- Smooths the flow where a waterjet's square inlet duct meets the pump's round mouth. One goes in each lower corner; 20 a year. The upper corners are faired too.
- Datum: the pump's axis and the front face of its plate.
- Duct: side walls 80 mm from the axis. At the pump plate the floor lies 80 mm under the axis, and falls away forward at 14.7 degrees.
- Pump's mouth: 160 mm across, with a rounded edge.
- The floor plate ends 99 mm ahead of the pump plate, measured at the wall.
- Fast water, sand and weed; aluminium neighbours.
- The space behind it is vented by a bolt hole in the pump plate.

The duct's corner lies 113 mm from the axis, but the mouth's edge only 80. Water would run into a 33 mm step there. A flat triangle across the corner removes most of it, and flat plate is all that it takes.

At the pump plate it cuts 47 mm off wall and floor. With the same cut in all four corners the duct ends as a regular octagon, 160 mm across its flats. The largest step left is 86.6 - 80 = 6.6 mm, at the octagon's corners.

From there the triangle runs to a point 90 mm ahead, so it still ends on the floor plate. It closes in at about 18 degrees to the corner's line; a shorter one would turn the water more sharply.

It is laser-cut from 2.5 mm 5052, to be welded to its neighbours. Its outline is drawn back so that square edges stand just clear of the slanting walls, and the weld fills the groove.

CAD program (CadQuery, mm):

```python
"""Lower fairing, drawn flat and not in its place in the duct.

The origin is the triangle's corner on side wall and pump plate, before the outline is drawn back.
x runs along the pump plate down to the floor, and z = 0 is the wet face in the port corner.
The starboard corner takes the same plate turned over, with z = 0 on the dry side.
The corners are first worked out in the boat's own axes: x to port, y aft, z up.
"""

import cadquery as cq
from math import radians, tan

T_BOTTOM = 4
T_SKIN = 2.5
KEEL_Z = 8
JET_Z = KEEL_Z + 130
PUMP_Y = -200
PUMP_PLATE_T = 25
DUCT = 160
LIP_Y = -400
FAIRING_L = 90
X = cq.Vector(1, 0, 0)
Z = cq.Vector(0, 0, 1)


def buttock(x):
    """The plane at x, seen from port: its own x is the boat's y, its own y the boat's z."""
    return cq.Plane((x, 0, 0), (0, 1, 0), (1, 0, 0))


def station(y):
    """The plane at y, seen from ahead: its own x is the boat's x, its own y the boat's z."""
    return cq.Plane((0, y, 0), (1, 0, 0), (0, -1, 0))


def facing(a, b, c, outward):
    """The plane through three points, with its own x from a to b."""
    normal = (b - a).cross(c - a)
    return cq.Plane(a, b - a, normal if normal.dot(outward) > 0 else normal * -1)


def meet(a, b, c):
    """The point that three planes share."""
    normals = [p.zDir for p in (a, b, c)]
    terms = [normals[(k + 1) % 3].cross(normals[(k + 2) % 3]) * p.zDir.dot(p.origin) for k, p in enumerate((a, b, c))]
    return (terms[0] + terms[1] + terms[2]) * (1 / normals[0].dot(normals[1].cross(normals[2])))


def over(plane, x, y):
    """The point of a sloping plane that lies plumb over x, y."""
    return meet(plane, buttock(x), station(y))


def flat(plane, *points):
    """Points in a plane's own x and y."""
    return [((p - plane.origin).dot(plane.xDir), (p - plane.origin).dot(plane.yDir)) for p in points]


def clipped(corners, origin, way):
    """What lies of a polygon beyond origin, along way."""
    kept = []
    for a, b in zip(corners, [*corners[1:], corners[0]]):
        da, db = (a - origin).dot(way), (b - origin).dot(way)
        if da >= -1e-6:
            kept.append(a)
        if min(da, db) < -1e-6 and max(da, db) > 1e-6:
            kept.append(a + (b - a) * (da / (da - db)))
    return kept


def butted(corners, normal, t, *walls):
    """A plate's outline, cut back until its square edges stand clear in front of each wall."""
    for wall in walls:
        corners = clipped(corners, wall.origin + wall.zDir * max(0, -t * normal.dot(wall.zDir)), wall.zDir)
    return corners


DUCT_Y = PUMP_Y - PUMP_PLATE_T
LIP = facing(cq.Vector(0, LIP_Y, KEEL_Z), cq.Vector(1, LIP_Y, KEEL_Z), cq.Vector(0, DUCT_Y, JET_Z - DUCT / 2 - T_BOTTOM), Z)
DUCT_WALL = cq.Plane((DUCT / 2, 0, 0), (0, 1, 0), (-1, 0, 0))
DUCT_END = station(DUCT_Y)
DUCT_FLOOR = cq.Plane(LIP.origin + LIP.zDir * T_BOTTOM, LIP.xDir, LIP.zDir)
FAIRING_SIDE = DUCT / 2 * (1 - tan(radians(22.5)))
FAIRING_CORNERS = [
    cq.Vector(DUCT / 2, DUCT_Y, JET_Z - (DUCT / 2 - FAIRING_SIDE)),
    over(DUCT_FLOOR, DUCT / 2 - FAIRING_SIDE, DUCT_Y),
    over(DUCT_FLOOR, DUCT / 2, DUCT_Y - FAIRING_L),
]
FAIRING = facing(*FAIRING_CORNERS, X)

outline = butted(FAIRING_CORNERS, FAIRING.zDir, T_SKIN, DUCT_WALL, DUCT_FLOOR, DUCT_END)
triangle = cq.Workplane("XY").polyline(flat(FAIRING, *outline)).close().extrude(T_SKIN)

result = triangle
```
